Please design the diagonal that props the lift post of a rolling carriage. The post stands on the rear of a sill; both are 25.4 mm wide and lie in one plane. With x from the post's front face and z from the sill's top, the post reaches z 179. The sill runs forward to x 262, and a roller beside it has its axis at x 200.

The lift tries to tip the post forward. When it stalls, up to 2 kN m acts at the post's foot, and the brace should be able to take all of it. A fixed rail passes 6 mm outside the post, so nothing may stand out sideways beyond the post and the sill.

The carriage works outdoors. Ten a year.

A higher top end means less force, so the brace meets the post right at its top, with its centreline 163 up. Taking the whole moment, it pushes with 2 / 0.163 = 12.3 kN forward. At 37 degrees below level, that is 15.4 kN along the tube.

The angle puts its foot at about x 217, with the heel of the cut over the front roller. The load goes almost straight into the roller, and the sill hardly bends.

A 25.4 square S355 tube with a 3 mm wall has about 251 mm² of section, so it sees 61 MPa. It is short, 272 on its centreline, and will not buckle. Its width equals that of post and sill, so nothing stands out.

Two mitre cuts are the only work: one end lies flat on the post, the other on the sill. Post and sill are box sections with round corners, so under the tube's side walls the weld has a groove to fill. It is welded all round, the beads at the sides are ground flush so that they don't stand out towards the rail, and then it is painted.

The part in build123d (millimetres):

```python
"""Carriage brace. Drawn level along x, from the point where its centreline meets the post's front face; in place it slopes 37 degrees down from there."""

import math
from build123d import *

INCH = 25.4
DEEP = 76.2
WALL = 3
THIN = 3
RAIL_BOTTOM, SLOT = 198, 76
RAIL_TOP = RAIL_BOTTOM + DEEP
SLOT_Z = RAIL_TOP + SLOT / 2
CARRIAGE_REAR = 912
CARRIAGE_TOP = 520
BRACE_ANGLE = 37
SILL_H = 50.8
SILL_TOP = SLOT_Z + SILL_H / 2


def tube(w, h, length, wall=WALL):
    """Box section along x from 0: w across, h high."""
    with BuildPart() as part:
        with BuildSketch(Plane.YZ):
            RectangleRounded(w, h, wall + 2)
            RectangleRounded(w - 2 * wall, h - 2 * wall, 2, mode=Mode.SUBTRACT)
        extrude(amount=length)
    return part.part


BRACE_START = (CARRIAGE_REAR + DEEP, CARRIAGE_TOP - THIN - INCH / 2 / math.cos(math.radians(BRACE_ANGLE)))
BRACE = dict(w=INCH, h=INCH, length=(BRACE_START[1] - SILL_TOP) / math.sin(math.radians(BRACE_ANGLE)))

with BuildPart() as brace:
    with Locations((-INCH, 0, 0)):
        add(tube(INCH, INCH, BRACE["length"] + 2 * INCH))
    split(bisect_by=Plane(origin=(0, 0, 0), z_dir=Vector(1, 0, 0).rotate(Axis.Y, -BRACE_ANGLE)))
    split(bisect_by=Plane(origin=(BRACE["length"], 0, 0), z_dir=Vector(0, 0, 1).rotate(Axis.Y, -BRACE_ANGLE)))

result = brace.part
```
